- One of two wheels that grip a tennis ball between them and throw it.
- Shaft: 10 mm, 29 mm long from a 14 mm shoulder, with a 3 x 3 x 20 mm key. A washer and an M8 nut clamp the wheel against the shoulder.
- The wheel's middle plane lies 15 mm from the shoulder.
- A bonded polyurethane tread, 7 mm thick and 50 wide, brings it to 125 mm across.
- Speed up to 6,600 rpm. Each shot presses on the tread with up to 390 N.
- A shot takes 22 J from each wheel, and perhaps as much again in losses. The speed may fall by a tenth at most.
- Residual unbalance with tread: 5 g mm.
- 4,800 a year; dry, dusty air.

To lose little speed, the wheel needs its mass far out. I put a rim 5.5 mm thick and 50 wide directly under the tread, and join it to the hub by a central 5 mm web.

Aluminium and tread together have about 0.0014 kg m², so ½ × 0.0014 × 691² gives some 330 J at full speed. Losing 44 J of that costs about 7% of the speed.

Die casting in A380 gives the web and the hub's outside their final form. Castings are not true enough for 6,600 rpm, so the bore is reamed to 10 H7, the hub's ends are faced square to it, and the rim is turned inside and out, true to the bore. The keyway is then broached 1.4 mm deep.

The hub is 22 mm across and 30 long, 1 mm longer than its seat, so the nut clamps the hub and not the shaft's end. Dimples in the rim's faces bring the finished wheel into balance.

The model, in build123d:

```python
"""Launch wheel. Its rim is turned all over, true to the bore. With tread and half a key it is balanced to 5 g mm (G 6.3) by dimples in the rim's faces"""

from build123d import *

LAUNCH_D, LAUNCH_W, LAUNCH_TREAD = 125, 50, 7
LAUNCH_RIM, LAUNCH_WEB, LAUNCH_HUB_D, LAUNCH_HUB_L = 5.5, 5, 22, 30
MOTOR_SHAFT = 10
KEY_W = 3
KEY_DEEP = 1.4


def turned(*profile):
    """A half section (radius, z) revolved about z."""
    with BuildPart() as part:
        with BuildSketch(Plane.XZ):
            with BuildLine():
                Polyline(*profile, close=True)
            make_face()
        revolve(axis=Axis.Z)
    return part.part


RIM_OUT = LAUNCH_D / 2 - LAUNCH_TREAD
RIM_IN, WEB_CORNER = RIM_OUT - LAUNCH_RIM, 2


def launch_wheel_profile(*rim):
    """Half section: hub and web as they are cast, and the rim from the web's corner to its middle."""
    hub, web = LAUNCH_HUB_D / 2, LAUNCH_WEB / 2
    side = [(hub - 0.5, LAUNCH_HUB_L / 2), (hub, web + WEB_CORNER), (hub + WEB_CORNER, web), (RIM_IN - WEB_CORNER, web), *rim]
    return [*side, *((a, -b) for a, b in side[::-1])]


r, half = MOTOR_SHAFT / 2, LAUNCH_HUB_L / 2
rim = [(RIM_IN, LAUNCH_WEB / 2 + WEB_CORNER), (RIM_IN, LAUNCH_W / 2), (RIM_OUT, LAUNCH_W / 2)]
with BuildPart() as wheel:
    add(turned((r, half - 0.5), (r + 0.5, half), *launch_wheel_profile(*rim), (r, -half)))
    Box(r + KEY_DEEP, KEY_W, 2 * half, align=(Align.MIN, Align.CENTER, Align.CENTER), mode=Mode.SUBTRACT)  # DIN 6885 keyway

result = wheel.part
```
